- Holds the rear eye of a hydraulic counterbalance at the side of a robot's column, from one end only.
- Datum: the column's machined face; distances run outward from it.
- Column, ductile iron: bore 60 H7, 100 mm deep.
- Eye: 74 mm wide, from 3 to 77 mm, swinging through about 27°. Its needle bearing has an inner ring of 40 mm bore from 20 to 60 mm.
- Beside the bearing, a circlip in the eye leaves 50.4 mm free between its lugs.
- An end cap clamps the inner ring. It has two holes for M8 × 35 screws, 20 mm apart, and is 23 mm thick under their heads.
- Load: 43 kN across the pin in work, 55 kN when the safety disc opens, both centred at 40 mm.
- Wanted: 500 a year.

A cantilevered pin wants a long root and a short overhang. The root is 60 mm thick and 96 long, 0.1 mm over size and shrunk into the column. At 55 kN its edge presses on the iron with about 62 MPa.

A collar of 78 mm seats on the column's face. It is 2.9 mm thick and so leaves the eye 0.1 mm of side play. From there to the bearing the pin is 48 mm: thick enough to shoulder the inner ring, and still able to pass between the circlip's lugs. This is the most stressed section, with 55,000 × 37 / 10,860 = 187 MPa. Tempered 42CrMo4 takes that with a good reserve.

The last 39.5 mm fits the ring, and two M8 threads in the end hold the cap. A seat just as long as the ring is wide would not do: a ring may be up to 0.12 mm narrower than its 40 mm, and then the cap would bed on the pin's end and leave the ring loose. So the seat ends 59.5 mm from the column, and even the narrowest ring stands 0.38 mm proud of it for the cap to clamp; the screws still reach 11.5 mm into their threads. The pin is turned from bar, and both seats are ground.

The model, in build123d:

```python
"""Pivot pin."""

import math
from collections import namedtuple
from build123d import *

DRAFT = 1.5
LEAD = 0.6  # lead-in chamfer
SEAL_LEAD = 20
TIGHT = 0.1  # on a shaft that is pressed in
PITCH = {3: 0.5, 4: 0.7, 5: 0.8, 6: 1, 8: 1.25, 10: 1.5, 12: 1.75, 16: 2, 24: 3}
Bearing = namedtuple("Bearing", "bore d w")
EYE_BEARING = Bearing(40, 62, 40)
PIVOT_NEAR = -240
PIVOT_SEAT = (60, 100)
BALANCE_Y = -280
EYE_W = 74
DRILL_POINT, HSS_POINT = (0.5 / math.tan(math.radians(angle / 2)) for angle in (140, 118))
Holes = namedtuple("Holes", "face spots d depth through thread pitch thread_depth reamed point", defaults=(False, 0, 0, 0, False, DRILL_POINT))  # drilled from the face inward
Seat = namedtuple("Seat", "face d height fit spigot", defaults=(False, 0))  # a round cut that stands on the face, round a spigot if there is one
Groove = namedtuple("Groove", "face bore d height")
Keyway = namedtuple("Keyway", "face key")  # the face is the shaft's crown
Taper = namedtuple("Taper", "face start d angle", defaults=(SEAL_LEAD,))  # leads from the diameter start, on the face, onto a shaft or into a bore of d
Bolts = namedtuple("Bolts", "face spots size grip length")  # the face is the joint, and looks toward the heads
FLAT_CORNER = 10


def threaded(face, spots, size, length, pitch=None, through=False):
    pitch = pitch or PITCH[size]
    return Holes(face, spots, round(size - pitch + 0.01, 1), length + (0 if through else 2.5 * pitch), through, size, pitch, length)


def tapped(bolts, through=0):
    """The threads that a set of screws goes into."""
    return threaded(bolts.face, bolts.spots, bolts.size, through or bolts.length - bolts.grip + 2 * PITCH[bolts.size], through=bool(through))


def outline(points):
    """A face through (u, v) corners; a third number rounds that corner."""
    face = Face(Wire.make_polygon([(p[0], p[1], 0) for p in points]))
    for u, v, *radius in points:
        if radius:
            face = face.fillet_2d(radius[0], [face.vertices().sort_by_distance((u, v, 0))[0]])
    return face if face.normal_at().Z > 0 else -face


def spun(points, plane=Plane.XY):
    """A solid of revolution through (radius, height) corners, about the plane's normal."""
    return Solid.revolve(plane.location * (Plane.XZ * outline(points)), 360, Axis(plane.origin, plane.z_dir))


def tube(d, bore, low, high, plane=Plane.XY):
    return spun([(bore / 2, low), (d / 2, low), (d / 2, high), (bore / 2, high)], plane)


def stepped(steps, start=0, lead=LEAD):
    """The outside of a turned piece from its (diameter, up to) steps, with both ends chamfered."""
    points = []
    for d, to in steps:
        points += [(d / 2, start), (d / 2, to)]
        start = to
    (r0, z0), (r1, z1) = points[0], points[-1]
    return [(r0 - lead, z0), (r0, z0 + abs(lead)), *points[1:-1], (r1, z1 - abs(lead)), (r1 - lead, z1)]


def turned(outside, inside=None, start=0):
    """Revolves a shaft or bush about z in the part that is being built."""
    bore = stepped(inside, start, -LEAD)[::-1] if inside else [(0, outside[-1][1]), (0, start)]
    revolve(Plane.XZ * outline(stepped(outside, start) + bore), Axis.Z)


def pad(plane, w, l, height, radius, draft=DRAFT):
    """A block with round corners that tapers from the plane."""
    less = 2 * abs(height) * math.tan(math.radians(draft))
    foot, top = (outline([(i * (w - k) / 2, j * (l - k) / 2, radius) for i, j in ((-1, -1), (1, -1), (1, 1), (-1, 1))]).outer_wire() for k in (0, less))
    return Solid.make_loft([plane * foot, plane.offset(height) * top], ruled=True)


def cuts(feature):
    """What a machined feature takes away."""
    f = feature
    if isinstance(f, Holes):
        r = f.d / 2
        mouth = [(f.thread / 2, 0), (f.thread / 2, -f.thread_depth)] if f.thread else [(r + LEAD, 0), (r, -LEAD)] if f.reamed else [(r, 0)]
        core = [] if f.thread and f.through else [(r, -f.thread_depth), (r, -f.depth)] if f.thread else [(r, -f.depth)]
        shape = [(0, 0), *mouth, *core, (0, -f.depth - (0 if f.through else f.point * f.d))]
        return [spun(shape, f.face.shift_origin(f.face.from_local_coords(spot))) for spot in f.spots]
    if isinstance(f, Seat):
        r, s = f.d / 2, f.spigot / 2
        wall = [(r, f.height - LEAD), (r + LEAD, f.height)] if f.fit and not s else [(r, f.height)]
        middle = [(s - LEAD, f.height), (s, f.height - LEAD)] if f.fit and s else [(s, f.height)]
        return [spun([(s, 0), (r, 0), *wall, *middle], f.face)]
    if isinstance(f, Groove):
        return [tube(f.d, 0, 0, f.height, f.face)]
    if isinstance(f, Taper):
        r = (f.d + math.copysign(1, f.d - f.start)) / 2
        return [spun([(f.start / 2, 0), (r, 0), (r, -abs(r - f.start / 2) / math.tan(math.radians(f.angle)))], f.face)]
    if isinstance(f, Keyway):
        with BuildSketch(mode=Mode.PRIVATE) as slot:
            SlotOverall(f.key.l, f.key.w)
        return [Solid.extrude(f.face.offset(-f.key.sunk) * slot.face(), f.face.z_dir * f.key.h)]
    return [pad(f.face, f.w, f.l, f.height, FLAT_CORNER, 0)]


def machine(features):
    """Cuts the named features, one after the other, from the part that is being built."""
    for group in features.values():
        add([cut for f in (group if isinstance(group, list) else [group]) for cut in cuts(f)], mode=Mode.SUBTRACT)


CAP_BOLTS = Bolts(Plane.XY, [(0, -10), (0, 10)], 8, (EYE_W - EYE_BEARING.w) / 2 + 6, 35)  # from the end of the pivot pin
Turning = namedtuple("Turning", "start outside inside cuts", defaults=(None, {}))  # steps of (diameter, up to z)
EYE_GAP = PIVOT_NEAR - BALANCE_Y - EYE_W / 2
EYE_SHOULDER = (EYE_W - EYE_BEARING.w) / 2
SEAT_SHORT = 0.5  # the seat is so much shorter than the ring, so that the cap clamps the ring and clears the pin's end
PIN_END = EYE_GAP + EYE_SHOULDER + EYE_BEARING.w - SEAT_SHORT
PIVOT_PIN = Turning(4 - PIVOT_SEAT[1], [(PIVOT_SEAT[0] + TIGHT, 0), (78, EYE_GAP - 0.1), (48, EYE_GAP + EYE_SHOULDER), (EYE_BEARING.bore, PIN_END)], None,
                    {"cap screws": tapped(CAP_BOLTS._replace(face=Plane.XY.offset(PIN_END)))})
t = PIVOT_PIN

with BuildPart() as piece:
    turned(t.outside, t.inside, t.start)
    machine(t.cuts)

result = piece.part
```
